When power fails, a spring-driven pin must catch a robot joint's motor shaft. This part is what it catches. It is clamped between two friction rings that turn with the shaft, and slips between them under overload.

- The shaft is 25 mm in diameter; the part must turn freely on it.
- The friction rings are 44 mm outside and 36 mm inside. The lower one's face is at height 2.2 mm.
- The pin's axis is 29 mm from the shaft's. Its 11 mm head has its underside at height 6 mm when lifted and 2 mm when fallen. Under the head are a 5 mm collar, 2 mm high, and a 4 mm shank.
- Sensors stand 27 mm from the shaft's axis.
- Slip torque is 3.5 N m, reached with a blow.
- A 100:1 gear follows; the joint may sag no more than 1° before it is caught.
- Dry friction, closed housing.
- 180 are needed a year.

Catch angle comes first. Six spokes stop the motor within 60°, which is 0.6° at the joint, and the 11 mm head still drops easily between them.

The body is 44.4 mm across, so it covers the friction rings. The spokes reach a radius of 25.9 mm, overlapping the pin's head by 2.4 mm, and clearing its collar by 0.6 mm and the sensors by 1.1 mm. At 2.8 mm thick the top lies at height 5, 1 mm under the lifted pin's head.

Slip torque puts about 140 N on one spoke. At worst that bends its 4 mm root with 140 × 3.7 / (2.8 × 4² / 6) = 69 MPa. Repeated blows matter more, so I use C45 and harden it.

The outline is laser cut. Both faces are ground after hardening, because the friction rings need them flat and parallel. The bore has 0.35 mm of play.

The part in FreeCAD (millimetres):

```python
"""Large star wheel."""

import FreeCAD as App
import Part
from FreeCAD import Vector


class Sizes:
    """A named set of sizes."""

    def __init__(self, shaft, star, spokes):
        self.shaft = shaft
        self.star = star
        self.spokes = spokes


BIG = Sizes(shaft=25, star=26, spokes=6)
STAR_T = 2.8
SPOKE_W = 4
SPOKE_L = 3.8


def make_star_wheel(rear, stock=0):
    """The finished underside is z = 0, which lies at height 2.2 in the joint; stock is what each face has left for grinding."""
    axis = Vector(0, 0, 1)
    height = STAR_T + 2 * stock
    disc = Part.makeCylinder(rear.star - SPOKE_L, height, Vector(0, 0, -stock))

    length = 2 * SPOKE_L - 0.2
    spoke = Part.makeBox(length, SPOKE_W, height,
                         Vector(rear.star - SPOKE_L - length / 2, -SPOKE_W / 2, -stock))
    upright = [e for e in spoke.Edges if e.BoundBox.XLength < 0.01 and e.BoundBox.YLength < 0.01]
    spoke = spoke.makeFillet(1, upright)
    spokes = [spoke.rotated(Vector(0, 0, 0), axis, i * 360 / rear.spokes) for i in range(rear.spokes)]

    bore = Part.makeCylinder((rear.shaft + 0.35) / 2, height + 2, Vector(0, 0, -stock - 1))
    star = disc.multiFuse(spokes).removeSplitter().cut(bore)
    return star.rotated(Vector(0, 0, 0), axis, 180 / rear.spokes)


result = make_star_wheel(BIG)
Part.show(result)
```
